The electrics of a laboratory shaker need an upright support beside the drive, 300 a year. It stands on a steel base with M5 threads at (−162, −12), (−90, −12) and (−89, −76), in mm from the machine's datum. Facing rearwards it carries a 35 mm rail, 102 mm long, centred at x = −125, z = 130 above the base, with M4 screws 70 mm apart; an inverter and a power supply of 0.78 kg together clip onto it. Above, at x = −128, z = 253, comes a 90 × 70 mm circuit board on M3 standoffs at 80 × 60 mm. An M4 earth stud is needed as well. It has room from x = −180 to −70, the shaking drive being just beyond, and up to z = 320. Some vibration reaches it, at 300 to 2,100 cycles a minute.

Vibration decides the shape. A plain 2 mm plate, 100 mm wide, with 0.78 kg at 130 mm height has a stiffness of 3 × 210,000 × 67 / 130³ = 19 N/mm. Even without its own mass it would sway at about 25 Hz, or 1,500 a minute, right in the running range.

So I bend a side wing forwards along the right edge, and plate and wing make a stiff corner. The wing is deepest at the foot, where the bending is greatest, and tapers towards the top. Both have a 28 mm foot at the bottom, with 5.5 mm holes for the three base screws, which stand in a triangle.

In 2 mm sheet this would not be enough. The corner resists bending, but it is an open section and twists easily, and the 0.7 kg inverter has its centre 64 mm to the left of it and 55 mm behind. Plate and wing, 161 mm of 2 mm sheet, would have a twisting stiffness of 80,000 × (161 × 2³ / 3) / 130 = 264,000 N·mm per radian, against an inertia of 0.7 × (64² + 55² + (68² + 100²) / 12) = 5,800 kg·mm², the inverter being 68 mm wide and 100 mm deep. That would give about 34 Hz, or 2,000 a minute, inside the running range, and the plate's own mass and the give of its foot would pull it lower. So the sheet is 3 mm: that is 3.4 times as stiff and lifts the same sum to about 62 Hz, or 3,700 a minute. With the sheet's own inertia, some 3,000 kg·mm², added to the inverter's, it is still about 50 Hz, or 3,000 a minute, which leaves room for the give of the foot.

The thicker sheet doesn't replace the wing. A plain 3 mm plate has 65 N/mm, but its upper 166 mm, 0.39 kg, swing about twice as far as the rail and so count fourfold. With 0.78 + 4 × 0.39 = 2.3 kg it would sway at about 26 Hz, or 1,600 a minute.

It is one piece of 3 mm DC01, laser cut, bent and zinc plated, so the earth stud gets unpainted metal. It is 296 mm high. The rail's screws go into pressed-in nuts and the board sits on pressed-in standoffs, so rail and board are screwed on from the rear side.

CAD program (CadQuery, mm):

```python
"""Bracket."""

import cadquery as cq

T2 = 3  # sheet; in 2 mm the corner would twist within the running range
BRACKET_STUD = (-122, 22)
BRACKET_X, BRACKET_Y, BRACKET_H = (-176, -72), -28, 296
BRACKET_SCREWS = [(-162, -12), (-90, -12), (-89, -76)]
RAIL_AT = (-125, 130)
RAIL_SCREWS = (-35, 35)
BOARD_AT = (-128, 253)
BOARD_HOLES = [(x, y) for x in (-40, 40) for y in (-30, 30)]
X, Y, Z = cq.Vector(1, 0, 0), cq.Vector(0, 1, 0), cq.Vector(0, 0, 1)


def flange(at, out, turn, length, height, t):
    """A square flange, inner radius t. Its bend starts at a point of the outer face."""
    return (
        cq.Workplane(cq.Plane(at, out, turn.cross(out)))
        .moveTo(-1, 0)
        .lineTo(0, 0)
        .tangentArcPoint((2 * t, -2 * t), relative=False)
        .lineTo(2 * t, -height)
        .lineTo(t, -height)
        .lineTo(t, -2 * t)
        .tangentArcPoint((0, -t), relative=False)
        .lineTo(-1, -t)
        .close()
        .extrude(length / 2, both=True)
    )


def holes(places, d, plane="XY", depth=400):
    """Cutters for holes, to both sides of the plane."""
    return cq.Workplane(plane).pushPoints(places).circle(d / 2).extrude(depth, both=True)


(left, right), front, edge = BRACKET_X, BRACKET_Y - T2, 2 * T2

back = cq.Workplane(origin=(left, front, edge)).box(
    right - edge - left, T2, BRACKET_H - edge, centered=False
)
side = (
    cq.Workplane("YZ", origin=(right, 0, 0))
    .polyline([
        (BRACKET_Y - 10, edge),
        (-96, edge),
        (-96, 30),
        (-66, BRACKET_H),
        (BRACKET_Y - 10, BRACKET_H),
    ])
    .close()
    .extrude(-T2)
    .edges("|X and (not >Y) and (not <Z)")
    .fillet(5)
)

result = (
    back
    .union(flange((right - edge, BRACKET_Y, (BRACKET_H + edge) / 2), X, -Y, BRACKET_H - edge, 10, T2))
    .union(side)
    .union(flange(((left + right) / 2 - 4, front, edge), -Z, Y, right - left - 8, 28, T2))
    .union(flange((right, -70, edge), -Z, -X, 52, 28, T2))
    .cut(holes(BRACKET_SCREWS, 5.5, depth=5))
    .cut(holes([(BOARD_AT[0] + x, BOARD_AT[1] + y) for x, y in BOARD_HOLES], 4.2, "XZ"))  # clinch standoffs M3
    .cut(holes([(RAIL_AT[0] + x, RAIL_AT[1]) for x in RAIL_SCREWS], 5.4, "XZ"))  # clinch nuts M4
    .cut(holes([BRACKET_STUD], 4, "XZ"))
)
```
